Design the beam across the top of a small gantry. It rests on two columns of 80 x 80 mm slot profile whose centres are 690 mm apart. Each column's top has four M8 threads in a 40 mm square, 25 mm deep.

Datum: the first column's centre, at the level of the column tops. A linear slide with a 90 mm wide base hangs on the beam's front face. Its M6 screws are at 13, 223, 433 and 633 mm along, in two rows 20 and 60 mm up. An air valve goes on the back and a cable holder on top, both placed at assembly. Both ends need closing with a cover.

The slide moves 12 kg. If the gripper jams, its lift can push or pull 2100 N for a moment, at 350 mm in front of the beam's middle.

One per machine, twenty a year.

Slide, valve and cable holder all want threads along the beam, some at places not yet known. A length of 80 x 80 slot profile in 6063 gives them: its front slots lie 20 and 60 mm up, exactly the slide's two rows.

It is sawn to 770 mm, so its ends are flush with the columns' outer faces. At each column four 9 mm holes run right through, in line with the M8 threads below. Long screws clamp the beam straight down onto the column. The holes come out in the top slots, where a 13 mm head finds only about 32 mm2 of lip: the 9 kN worked out below would press on it with 280 MPa, more than 6063 bears. So a separate steel plate, 80 x 80 x 8 mm with four 9 mm holes, goes under the heads at each column.

A jam twists the beam with 2100 x 0.35 = 735 N m. If one column took all of it, two screws 40 mm from the other two would share 18 kN, about 9 kN each, which an M8 carries.

The end bores are tapped M8 for the covers, but only 12 mm deep. The nearest cross hole begins 15.5 mm from the end, and a longer thread would run into it.

CAD program (FreeCAD, mm):

```python
"""Bridge. The origin is the beam's middle, 345 mm along from the brief's datum and 40 mm up; z runs along the beam, y up and x to the front."""

import FreeCAD as App
import Part
from FreeCAD import Vector

Y = Vector(0, 1, 0)
Z = Vector(0, 0, 1)
BOTH = (1, -1)
CLEAR = {3: 3.4, 4: 4.5, 5: 5.5, 6: 6.6, 8: 9, 10: 11}
CELL, SLOT_W, LIP, CORE_BORE = 40, 8.2, 4.3, 6.8
SLOT = ((SLOT_W / 2, 0), (SLOT_W / 2, LIP), (10.5, LIP), (10.5, 7.5), (5.5, 12.5))  # half width, depth
COLUMN = 80
COLUMN_Y = (190, 880)
BRIDGE_L = COLUMN_Y[1] - COLUMN_Y[0] + COLUMN


def grid(x, y, z=0, about=(0, 0)):
    """The four corners of a rectangular pattern."""
    return [(about[0] + i * x, about[1] + j * y, z) for i in BOTH for j in BOTH]


def drilled(shape, points, way, d, depth):
    return shape.cut([Part.makeCylinder(d / 2, depth, Vector(*p), way) for p in points])


def cores(nx, ny, z=0):
    """Middles of a slot profile's cells."""
    return [((i - (nx - 1) / 2) * CELL, (j - (ny - 1) / 2) * CELL, z) for i in range(nx) for j in range(ny)]


def polygon(points, origin=(0, 0, 0), angle=0):
    """A flat face through the points, turned about z and moved to the origin given."""
    corners = [Vector(a, b, 0) for a, b in points]
    face = Part.Face(Part.makePolygon(corners + corners[:1]))
    face.Placement = App.Placement(Vector(*origin), App.Rotation(Z, angle))
    return face


def rounded_rectangle(w, h, r, origin=(0, 0, 0)):
    """A flat face with rounded corners, centred on the origin given."""
    a, b = w / 2 - r, h / 2 - r
    arcs = [
        Part.makeCircle(r, Vector(*origin) + Vector(x, y, 0), Z, start, start + 90)
        for x, y, start in ((a, b, 0), (-a, b, 90), (-a, -b, 180), (a, -b, 270))
    ]
    edges = []
    for i, arc in enumerate(arcs):
        edges += [Part.makeLine(arcs[i - 1].Vertexes[-1].Point, arc.Vertexes[0].Point), arc]
    return Part.Face(Part.Wire(edges))


def slot_section(nx, ny):
    w, h = nx * CELL, ny * CELL
    mouths = [((x, s * h / 2, 0), 90 + s * 90) for x, _, _ in cores(nx, 1) for s in BOTH]
    mouths += [((s * w / 2, y, 0), s * 90) for _, y, _ in cores(1, ny) for s in BOTH]
    slot = list(SLOT) + [(-a, b) for a, b in reversed(SLOT)]
    voids = [polygon(slot, p, angle) for p, angle in mouths]
    voids += [Part.Face(Part.Wire(Part.makeCircle(CORE_BORE / 2, Vector(*p)))) for p in cores(nx, ny)]
    voids += [rounded_rectangle(5, 5, 1, p) for p in grid(w / 2 - 4.5, h / 2 - 4.5)]
    if ny > 1:
        room = [(w / 2 - 2.5, 7), (w / 2 - 8.5, 7), (w / 2 - 14, 12.5)]
        half = room + [(-a, b) for a, b in reversed(room)]
        outline = half + [(-a, -b) for a, b in half]
        voids += [polygon(outline, p) for p in cores(1, ny - 1)]
        voids += [polygon(outline, p, 90) for p in cores(nx - 1, 1)]
    return rounded_rectangle(w, h, 2).cut(voids).Faces[0]


def tap_ends(shape, nx, ny, *ends, depth):
    for z in ends:
        shape = drilled(shape, cores(nx, ny, z), Z if z <= 0 else -Z, 8, depth)
    return shape


section = slot_section(2, 2)
section.translate(Vector(0, 0, -BRIDGE_L / 2))
bridge = section.extrude(Vector(0, 0, BRIDGE_L))
bridge = tap_ends(bridge, 2, 2, -BRIDGE_L / 2, BRIDGE_L / 2, depth=12)
bridge = drilled(bridge, [(x, COLUMN / 2, s * (BRIDGE_L - COLUMN) / 2 + z) for x, z, _ in cores(2, 2) for s in BOTH], -Y, CLEAR[8], COLUMN)

result = bridge.removeSplitter()
Part.show(result)
```
